Sensors on a small tracked robot need a low mounting plate at its front, with a clear view ahead, fixed by M2.5 screws. It joins two upright cheeks, 1.5 mm thick, with inner faces at y = ±65.5. Each has a notch 1.5 mm high, open downward, from x = 92.85 to 102.15, where x runs forward from the chassis datum. The tracks turn outside y = ±70 and reach x = 114 at most. When the robot pushes against a wall this plate meets it first and takes 27 N. The yearly need is 300, for dry rooms and bare hands.

Seeing past the tracks sets the length: the front edge lies at x = 124, some 10 mm ahead of them. The plate keeps its full 131 mm width up to x = 114.5, and tapers in front with 8 mm corner radii so that no sharp point meets a hand or a wall.

It is 1.5 mm stainless 304, laser-cut and tumbled. A 9 mm tab on each side fits the cheek's notch and ends flush for a weld from outside. The push of 27 N is shared by two tabs of 9 × 1.5 = 13.5 mm², about 1 MPa each.

Sensor boards have no common hole pattern, so I use 3 mm slots instead of holes: four across the plate and one lengthwise on each side. Two windows with clipped corners take out unused metal, and a 5.5 mm hole lies near each front corner.

CAD program (build123d, mm):

```python
"""Shelf."""

from build123d import *

RIGHT, LEFT = -1, 1
SIDES = (RIGHT, LEFT)
SHEET = 1.5  # frame plates
SMALL = 3  # width of the slots for the owner's fittings
HALF_W = 67
INSIDE = HALF_W - SHEET
SHELF_REAR = 91
SHELF_FRONT = 124
SHELF_TAB = (93, 102)


def outline(corners):
    """A flat shape through corners (x, y), or (x, y, radius) where they are rounded."""
    with BuildSketch() as shape:
        Polygon(*[c[:2] for c in corners], align=None)
        for x, y, r in (c for c in corners if len(c) == 3):
            fillet(shape.vertices().sort_by_distance((x, y, 0))[0], r)
    return shape.sketch


def flipped(corners):
    """The same corners on the other side of the x axis, in the opposite order."""
    return [(c[0], -c[1], *c[2:]) for c in reversed(corners) if c[1]]


def window(x0, x1, y0, y1, clip):
    """A rectangle with clipped corners."""
    with BuildSketch() as shape:
        with Locations(((x0 + x1) / 2, (y0 + y1) / 2)):
            Rectangle(x1 - x0, y1 - y0)
        chamfer(shape.vertices(), clip)
        fillet(shape.vertices(), 1)
    return shape.sketch


def slot(a, b, width=SMALL):
    """A slot between the centres of its ends."""
    with BuildSketch() as shape:
        SlotCenterPoint(((a[0] + b[0]) / 2, (a[1] + b[1]) / 2), b, width)
    return shape.sketch


SHELF_EDGE = [(SHELF_FRONT, 45, 8), (114.5, INSIDE, 1), (SHELF_TAB[1], INSIDE), (SHELF_TAB[1], HALF_W), (SHELF_TAB[0], HALF_W), (SHELF_TAB[0], INSIDE), (SHELF_REAR, INSIDE)]
SHELF_SLOTS_X, SHELF_SLOT_Y = (97.2, 102.7, 112.2, 117.7), 19
SHELF_SIDE_SLOT = (97.5, 117.5, 27)
SHELF_WINDOW = (96, 109.5, 47, 24, 3)  # from, to, middle, length, clip
SHELF_HOLE, SHELF_HOLE_D = (117.5, 41.7), 5.5

with BuildPart() as shelf:
    with BuildSketch():
        add(outline(SHELF_EDGE + flipped(SHELF_EDGE)))
        for x in SHELF_SLOTS_X:
            add(slot((x, -SHELF_SLOT_Y), (x, SHELF_SLOT_Y)), mode=Mode.SUBTRACT)
        for side in SIDES:
            x0, x1, y = SHELF_SIDE_SLOT
            add(slot((x0, side * y), (x1, side * y)), mode=Mode.SUBTRACT)
            x0, x1, y, length, clip = SHELF_WINDOW
            add(window(x0, x1, side * y - length / 2, side * y + length / 2, clip), mode=Mode.SUBTRACT)
        with Locations(SHELF_HOLE, *flipped([SHELF_HOLE])):
            Circle(SHELF_HOLE_D / 2, mode=Mode.SUBTRACT)
    extrude(amount=SHEET)

result = shelf.part
```
